The turning housing of a hub motor is also the wheel's rim; 400 a year. Distances z run outward from the arm's face. The tyre sits on 165 mm diameter, z 18.5 to 70.5. Inside go a bonded magnet ring, 148 mm across, z 33 to 63, and a 40 x 12 mm bearing, z 57 to 69. Fixed coils reach z 69 at radii 47 to 63. A cover enters the 148 mm bore at z 18.5, with six M4 screws on 156.5 mm. A rim ring of 160.2 mm bore and a disc at z 74 close the outside, with six M3 screws on 152 mm. A lock ring stands at z 56 on four M3 screws and four 4 mm pins, all on 47.5 mm; one notch takes 4.4 kN at radius 31.5. There a 5 mm O-ring under the disc closes twelve 4 mm release ports. It runs in mud.

Magnets and bearing must run true to each other, so one turned piece holds both, with their seats cut in one chucking. 6061-T6 from bar keeps the wheel light and needs no mould.

The outer wall closes the motor. Its floor at z 72 clears the coils by 3 mm and leaves 2 mm of metal. A boss round the bearing, 7.5 mm thick, takes the lock ring's screws and pins. One pin may take 1.5 kN from twist plus 1.1 kN directly; its seat is 9 mm deep.

Mass comes out where nothing bears. A groove of 152 mm diameter under the tyre leaves 2 mm of wall, backed by the steel magnet ring. Arc-shaped pockets between the screws, 10 mm deep on the cover's side and 8 mm on the disc's, keep walls of 1.5 mm or more behind their chamfered mouths. The release ports open into one ring groove, 4.2 mm wide and 6 mm deep, so one O-ring seals all twelve.

CAD program (FreeCAD, mm):

```python
"""Rotor shell. Tyre seat, magnet housing and outer bearing seat in one, closed on the outside."""

import math
import FreeCAD as App
import Part
from FreeCAD import Vector

BEAD_D = 165
BEAD_Z = 18.5
BEAD_W = 52
DISC_Z = 74
RIM_PCD, DISC_PCD, RIM_SCREWS, COVER_THREAD, DISC_THREAD, RING_SEAT = 156.5, 152, 6, 8, 7, 160
MAGNET_OD = 148
STACK_Z = (33, 63)
BEARING = (17, 40, 12)
BEARING_Z = (13, 57)
ABUTMENT = 34
SHELL_FLOOR, POCKET_R, WELL_D, WELL_Z = 72, (27.5, 72), 152, (30, 64.5)
RIM_POCKETS, RIM_POCKET_W, RIM_POCKET_ARC = (10, 8), 5, 44  # depths, under the cover and under the disc, between their screws
LOCK_R = 31.5
LOCK_NOTCHES = 12
LOCK_PCD = 47.5
LOCK_SCREWS = 4
LOCK_THREAD = 7
LOCK_PILOT, LOCK_PIN, LOCK_PIN_SEAT = (39.88, 1), (4, 12), 9
PORT_D = 4
PORT_GROOVE = (4.2, 6)
PORT_LAND = (35.5, 66.5)
PITCH = {3: 0.5, 4: 0.7, 5: 0.8, 6: 1, 8: 1.25}
Z = Vector(0, 0, 1)


def ring(diameter, count, first=0):
    return [(diameter / 2 * math.cos(a), diameter / 2 * math.sin(a)) for a in (math.radians(first + 360 * k / count) for k in range(count))]


def bore(start, along, diameter, depth):
    """The tool for a round hole."""
    return Part.makeCylinder(diameter / 2, depth, start, along)


def pierce(middle, along, diameter, reach=8):
    """A hole through a wall."""
    return bore(middle - along * reach, along, diameter, 2 * reach)


def drilled(start, along, diameter, depth):
    """A blind hole, with the point of a 118 degree drill."""
    point = Part.makeCone(diameter / 2, 0, 0.3 * diameter, start + along * depth, along)
    return bore(start, along, diameter, depth).fuse(point)


def tapped(start, along, size, depth):
    pilot = drilled(start, along, size - PITCH[size], depth + 2 * PITCH[size])
    return pilot.fuse(bore(start, along, size, depth))


def arc_slot(radius, width, arc, z, depth):
    """A round-ended slot along an arc that is centred on the x axis."""
    half, r = math.radians(arc / 2), width / 2
    inner, outer = radius - r, radius + r
    c, s = math.cos(half), math.sin(half)
    a, b = Vector(outer * c, -outer * s, z), Vector(outer * c, outer * s, z)
    d, e = Vector(inner * c, inner * s, z), Vector(inner * c, -inner * s, z)
    wire = Part.Wire([
        Part.Arc(a, Vector(outer, 0, z), b).toShape(),
        Part.Arc(b, Vector(radius * c - r * s, radius * s + r * c, z), d).toShape(),
        Part.Arc(d, Vector(inner, 0, z), e).toShape(),
        Part.Arc(e, Vector(radius * c - r * s, -radius * s - r * c, z), a).toShape(),
    ])
    return Part.Face(wire).extrude(Vector(0, 0, depth))


RACE_R = BEARING[1] / 2
BEARING_W = BEARING[2]
SEAT_R = RACE_R - 0.01
AXLE_TIP = BEARING_Z[1] + BEARING_W
LOCK_HOLES, LOCK_PINS, LOCK_PORTS = ring(LOCK_PCD, LOCK_SCREWS, 45), ring(LOCK_PCD, LOCK_SCREWS, 15), ring(2 * LOCK_R, LOCK_NOTCHES)
BOSS_Z = BEARING_Z[1] - LOCK_PILOT[1]
RIM_Z, DISC_HOLES = BEAD_Z + BEAD_W, ring(DISC_PCD, RIM_SCREWS, 30)
SHELL_OUTSIDE = [(BEAD_D / 2 - 1, BEAD_Z), (BEAD_D / 2, BEAD_Z + 1), (BEAD_D / 2, RIM_Z - 1), (BEAD_D / 2 - 1, RIM_Z), (RING_SEAT / 2, RIM_Z), (RING_SEAT / 2, DISC_Z - 0.5), (RING_SEAT / 2 - 0.5, DISC_Z)]
SHELL_INSIDE = [(MAGNET_OD / 2 + 0.5, BEAD_Z), (MAGNET_OD / 2, BEAD_Z + 1.5), (MAGNET_OD / 2, STACK_Z[1]), (POCKET_R[1], STACK_Z[1])]
SHELL_SEAT = [(RACE_R + 0.5, BOSS_Z), (SEAT_R, BOSS_Z + 0.5), (SEAT_R, AXLE_TIP), (ABUTMENT / 2, AXLE_TIP), (ABUTMENT / 2, SHELL_FLOOR), (0, SHELL_FLOOR)]
SHELL_WELL = [(BEAD_D / 2, WELL_Z[0]), (WELL_D / 2, WELL_Z[0]), (WELL_D / 2, WELL_Z[1]), (BEAD_D / 2, WELL_Z[1])]
SHELL_POCKET = [(POCKET_R[0], BOSS_Z), (POCKET_R[0], PORT_LAND[1]), PORT_LAND, (PORT_LAND[0], SHELL_FLOOR), (POCKET_R[1], SHELL_FLOOR)]
RIM_POCKET_SETS = [(RIM_PCD, 180 / RIM_SCREWS, BEAD_Z, RIM_POCKETS[0]), (DISC_PCD, 0, DISC_Z, -RIM_POCKETS[1])]  # circle, first middle, face, depth

profile = [*SHELL_OUTSIDE[:2], *SHELL_WELL, *SHELL_OUTSIDE[2:], (0, DISC_Z), *SHELL_SEAT[::-1], *SHELL_POCKET, *SHELL_INSIDE[::-1]]
points = [Vector(r, 0, z) for r, z in profile]
shell = Part.Face(Part.makePolygon(points + points[:1])).revolve(Vector(0, 0, 0), Z, 360)

for x, y in ring(RIM_PCD, RIM_SCREWS):
    shell = shell.cut(tapped(Vector(x, y, BEAD_Z), Z, 4, COVER_THREAD))
for x, y in DISC_HOLES:
    shell = shell.cut(tapped(Vector(x, y, DISC_Z), Z * -1, 3, DISC_THREAD))
for x, y in LOCK_HOLES:
    shell = shell.cut(tapped(Vector(x, y, BOSS_Z), Z, 3, LOCK_THREAD))
for x, y in LOCK_PINS:
    shell = shell.cut(drilled(Vector(x, y, BOSS_Z), Z, LOCK_PIN[0], LOCK_PIN_SEAT))

groove_base = Vector(0, 0, DISC_Z - PORT_GROOVE[1])
groove = Part.makeCylinder(LOCK_R + PORT_GROOVE[0] / 2, PORT_GROOVE[1], groove_base)
groove = groove.cut(Part.makeCylinder(LOCK_R - PORT_GROOVE[0] / 2, PORT_GROOVE[1], groove_base))
shell = shell.cut(groove)
for x, y in LOCK_PORTS:
    shell = shell.cut(pierce(Vector(x, y, PORT_LAND[1]), Z, PORT_D))

for circle, first, face, depth in RIM_POCKET_SETS:
    pocket = arc_slot(circle / 2, RIM_POCKET_W, RIM_POCKET_ARC, face, depth)
    for k in range(RIM_SCREWS):
        shell = shell.cut(pocket.rotated(Vector(0, 0, 0), Z, first + 360 * k / RIM_SCREWS))

result = shell.removeSplitter()
Part.show(result)
```
